Two joints of a robot arm need a driven timing pulley on the hollow input shaft of their reducer, 600 a year in all. Taking the shaft's end face as datum, the shaft is a Ø54 spigot that stands 7 mm out of the still housing, with a Ø36 bore and six M4 threads, 4.5 mm deep, on a Ø45 circle. A 15 mm wide HTD 5M belt comes from a flanged 30-tooth motor pulley, runs centred 4 mm beyond the datum, and must be geared down 1.6 to 1. Peak torque is 6 N m at up to 2,220 rpm. In one joint a slowly turning Ø32.5 tube passes through the middle. The belt has to slip on sideways during assembly.

A ratio of 1.6 to a 30-tooth pulley gives 48 teeth, 75.3 mm over the tips. Bar with these teeth is sold ready made, so I saw it to 17 mm, 2 mm over the belt, and only bore, drill and face it. 6061 is ample: 6 N m at the 38.2 mm pitch radius is 157 N of belt pull.

There are no flanges. The motor pulley guides the belt, and it can then slip over this one.

A Ø54 pilot, 4.5 mm deep, centres the pulley on the shaft and leaves 7 − 4.5 = 2.5 mm to the housing. Six M4 screws clamp a 6 mm web. At 3 kN each their friction holds 6 × 3,000 × 0.15 × 0.0225 = 61 N m. A Ø56 recess, 6.5 mm deep, sinks the 4 mm heads. The bore stays at Ø36, which leaves 1.75 mm round the tube.

CAD program (build123d, mm):

```python
"""Large pulley. Its face toward the reducer's housing is z = 0, and Z points away from the housing; the shaft's end face lies at z = 4.5."""

import math
from dataclasses import dataclass
from functools import cache
from build123d import *

LEAD = 0.5  # lead-in chamfers
LIGHT_PRESS = 0.015  # of the reducers' dowels, and of a bearing on its shaft
DOWEL_PLAY = 0.1  # a link's pilot centres it on the reducer's output and its screws clamp it, so the two dowels only clock it
PITCH = {2: 0.4, 3: 0.5, 4: 0.7, 5: 0.8, 6: 1, 8: 1.25}
CLEARANCE = {2: 2.4, 3: 3.4, 4: 4.5, 5: 5.5, 6: 6.6, 8: 9}


@dataclass(frozen=True)
class Gear:
    """A closed strain wave reducer. Its flange's lower face is z = 0 and its output looks up.
    holds_dowels: they are pressed into the output and slip into the link; else the other way round."""
    od: float; flange: float; pcd: float; screw: int; body: float; depth: float; face: float; length: float
    bore: float; shaft: float; out_d: float; out_pcd: float; out_count: int; out_screw: int
    in_d: float; in_pcd: float; in_screw: int; dowel: int; dowel_l: float
    count: int = 12; holds_dowels: bool = True

    @property
    def dowels(self):  # they stand in the output for half their length
        return both((0, self.out_pcd / 2))

    def dowel_hole(self, in_link):
        return self.dowel + (DOWEL_PLAY if in_link == self.holds_dowels else -LIGHT_PRESS)

    @property
    def o_ring(self):  # its bore; the flange has a groove for it on each face
        return self.body + 1

    @property
    def in_end(self):
        return self.face + 1 - self.length


GEAR_32 = Gear(147, 11, 132, 5, 115, 32.5, 25, 65.5, 36, 44, 97, 72, 12, 5, 54, 45, 4, 6, 16)
INPUT_SCREWS = 6


@dataclass(frozen=True)
class Servo:
    """An AC servo motor with brake and encoder. Its flange's face is z = 0 and its shaft looks up."""
    frame: float; length: float; brake: float; encoder: float; flange: float; pilot: float; pilot_h: float
    pcd: float; screws: int; screw: int; shaft: float; shaft_l: float; plugs_at: float; plug: float

    @property
    def holes(self):
        return ring(self.pcd, self.screws, 45)


SERVO_400 = Servo(60, 120, 28, 22, 7, 50, 3, 70, 4, 5, 14, 30, 98, 10)


@dataclass(frozen=True)
class Tooth:
    """An HTD belt profile, with the bought 30-tooth motor pulley that goes with it.
    depth, root, corner: a pulley's groove, the radius of its bottom and that of its tips.
    reach: from the motor's face to the belt's middle. gap: between the driven pulley and its reducer."""
    pitch: float; belt: float; back: float; land: float; half: tuple; depth: float; root: float; corner: float; wheel: float
    face: float; rim_d: float; rim: float; hub_d: float; hub: float; bore: float; set_screw: int; reach: float; gap: float

    def radius(self, teeth):
        return teeth * self.pitch / (2 * math.pi)

    def tip(self, teeth):
        return round(2 * (self.radius(teeth) - self.land), 1)


HTD_5 = Tooth(5, 15, 1.168, 0.572, ((0.58, 1.942), (1.069, 1.608), (1.436, 0.969), (1.8, 0)), 2.16, 1.6, 0.45, 17, 17, 51, 1.5, 33, 8, 14, 5, 22, 2.5)
MOTOR_TEETH, GROOVE_FLANK = 30, 12  # the flanks of a groove open by this angle


@dataclass(frozen=True)
class Plate:
    """A motor plate, with x toward the joint. It slides on four slots to tighten the belt."""
    servo: Servo; thick: float; back: float; front: float; half: float; corner: float; along: tuple; across: float; screw: int; boss: float

    @property
    def slots(self):
        return [(x, side * self.across) for x in self.along for side in (-1, 1)]


LARGE_PLATE = Plate(SERVO_400, 5, 31, 31, 49, 14, (21, -10), 42, 5, 7)
SLIDE = 3  # each way


@dataclass(frozen=True)
class Stage:
    """Motor, belt and reducer of one axis."""
    gear: Gear; servo: Servo; tooth: Tooth; plate: Plate; teeth: int; belt_teeth: int

    @property
    def centres(self):
        r1, r2 = self.tooth.radius(MOTOR_TEETH), self.tooth.radius(self.teeth)
        c = self.belt_teeth * self.tooth.pitch / 2
        for _ in range(20):
            a = math.asin((r2 - r1) / c)
            c = (self.belt_teeth * self.tooth.pitch - r1 * (math.pi - 2 * a) - r2 * (math.pi + 2 * a)) / (2 * math.cos(a))
        return c

    @property
    def belt_level(self):  # behind the reducer's flange
        return self.gear.depth + self.tooth.gap + self.tooth.wheel / 2

    @property
    def clamps(self):  # the plate's four screws, with the joint at the origin and the motor toward -x
        return [(x - self.centres, y) for x, y in self.plate.slots]

    @property
    def block_at(self):  # the middle of its tension block, likewise
        return self.plate.front + SLIDE + BLOCK_L / 2 - self.centres


J1 = Stage(GEAR_32, SERVO_400, HTD_5, LARGE_PLATE, 48, 70)
BLOCK_L = 10


def polar(radius, angle):
    return radius * math.cos(math.radians(angle)), radius * math.sin(math.radians(angle))


def ring(pcd, count, start=None):
    """A bolt circle; it straddles the x axis unless a start angle is given."""
    return [polar(pcd / 2, (180 / count if start is None else start) + 360 * k / count) for k in range(count)]


def both(*points):
    """Points and their mirror images in the x axis."""
    return [(x, side * y) for x, y in points for side in ((1, -1) if y else (1,))]


def level(z, way=1):
    return Plane((0, 0, z), x_dir=(1, 0, 0), z_dir=(0, 0, way))


@dataclass
class Holes:
    """Like holes below a plane. kind: drill, tap (depth is the thread's), ream, bore (a fit), flat (a flat floor) or notch (in an edge).
    above: how far the cut reaches over the plane. cored: the diameter that is open before the cut."""
    kind: str; plane: Plane; points: list; d: float; depth: float; above: float = 0; lead: float = 0; cored: float = 0

    @property
    def drill_d(self):
        return {"tap": self.d - PITCH.get(self.d, 0), "ream": self.d - 0.2}.get(self.kind, self.d)

    @property
    def drill_depth(self):
        return self.depth + {"tap": 2 * PITCH.get(self.d, 0), "ream": 1}.get(self.kind, 0)

    def places(self, lift=0):
        return [self.plane.location * Pos(x, y, lift) for x, y in self.points]

    def cutters(self):
        r, core, top = self.d / 2, self.drill_d / 2, self.above
        outline = [(0, top), *([(r + self.lead, top), (r, top - self.lead)] if self.lead else [(r, top)]), (r, -self.depth)]
        if self.kind in ("tap", "ream"):
            outline += [(core, -self.depth), (core, -self.drill_depth)]
        point = 0 if self.kind in ("bore", "flat", "notch") else core * math.tan(math.radians(31))
        tool = spun([*outline, (0, -self.drill_depth - point)])
        return [place * tool for place in self.places()]


def drill(holes):
    """Cuts a table of holes out of the part that is being built."""
    for group in holes.values():
        add(group.cutters(), mode=Mode.SUBTRACT)


def spun(outline, plane=Plane.XY, rounds=()):
    """A body of revolution about a plane's normal, from (radius, height) corners; rounds: (corner's number, radius)."""
    with BuildPart() as body:
        with BuildSketch(Plane.XZ) as half:
            with BuildLine():
                Polyline(*outline, close=True)
            make_face()
            for corner, radius in rounds:
                fillet(half.vertices().sort_by_distance((*outline[corner], 0))[0], radius)
        revolve(axis=Axis.Z)
    return body.part if plane is Plane.XY else plane * body.part


@dataclass
class Turned:
    """Steps (diameter, the z at which it ends) along Z from start, outside and inside. Every edge that stands out is chamfered, but for the outside of a toothed piece."""
    start: float; outside: list; inside: list; holes: dict; lead: float = LEAD; teeth: tuple = ()

    @property
    def end(self):
        return self.outside[-1][1]

    def contour(self, inside):
        """(radius, z) corners from start to end."""
        steps, out, points, z0 = self.inside if inside else self.outside, -1 if inside else 1, [], self.start
        for k, (d, z1) in enumerate(steps):
            rise = [out * (d - steps[n][0]) / 2 if 0 <= n < len(steps) else 1 for n in (k - 1, k + 1)]
            a, b = (min(self.lead, step / 2, (z1 - z0) / 3) if step > 0.2 and d and (inside or not self.teeth) else 0 for step in rise)
            points += [(d / 2 - out * a, z0), (d / 2, z0 + a)] if a else [(d / 2, z0)]
            points += [(d / 2, z1 - b), (d / 2 - out * b, z1)] if b else [(d / 2, z1)]
            z0 = z1
        return points


@cache
def toothed(tooth, teeth):
    """The section of an HTD pulley: round roots, open flanks and rounded tips."""
    tip = tooth.tip(teeth) / 2
    foot = Vector(tip - tooth.depth + tooth.root, 0) + Vector(polar(tooth.root, 90 + GROOVE_FLANK))
    mouth = foot + Vector(polar(tooth.depth, GROOVE_FLANK))
    with BuildSketch() as groove:
        with BuildLine():
            ThreePointArc(foot, (tip - tooth.depth, 0), (foot.X, -foot.Y))
            Polyline((foot.X, -foot.Y), (mouth.X, -mouth.Y), mouth, foot)
        make_face()
    with BuildSketch() as section:
        Circle(tip)
        with PolarLocations(0, teeth):
            add(groove.sketch, mode=Mode.SUBTRACT)
        fillet([v for v in section.vertices() if math.hypot(v.X, v.Y) > tip - 0.01], tooth.corner)
    return section.sketch


def pulley(stage):
    """A driven pulley from toothed bar, centred on and screwed to the reducer's input end"""
    gear, tooth = stage.gear, stage.tooth
    seat = -gear.in_end - gear.depth - tooth.gap
    web, recess = (seat + 6, [(gear.in_pcd + 2 * gear.in_screw + 3, tooth.wheel)]) if tooth is HTD_5 else (tooth.wheel, [])
    return Turned(0, [(tooth.tip(stage.teeth), tooth.wheel)], [(gear.in_d, seat), (gear.bore, web), *recess], {
        "screw holes": Holes("drill", level(seat, -1), ring(gear.in_pcd, INPUT_SCREWS, 0), CLEARANCE[gear.in_screw], web - seat + 0.5)}, 0.3, (tooth, stage.teeth))


J1_PULLEY = pulley(J1)
wheel = J1_PULLEY

with BuildPart() as part:
    extrude(toothed(*wheel.teeth), wheel.end, dir=(0, 0, 1))
    add(spun([(0, wheel.start), *wheel.contour(True), (0, wheel.end)]), mode=Mode.SUBTRACT)
    drill(wheel.holes)

result = part.part
```
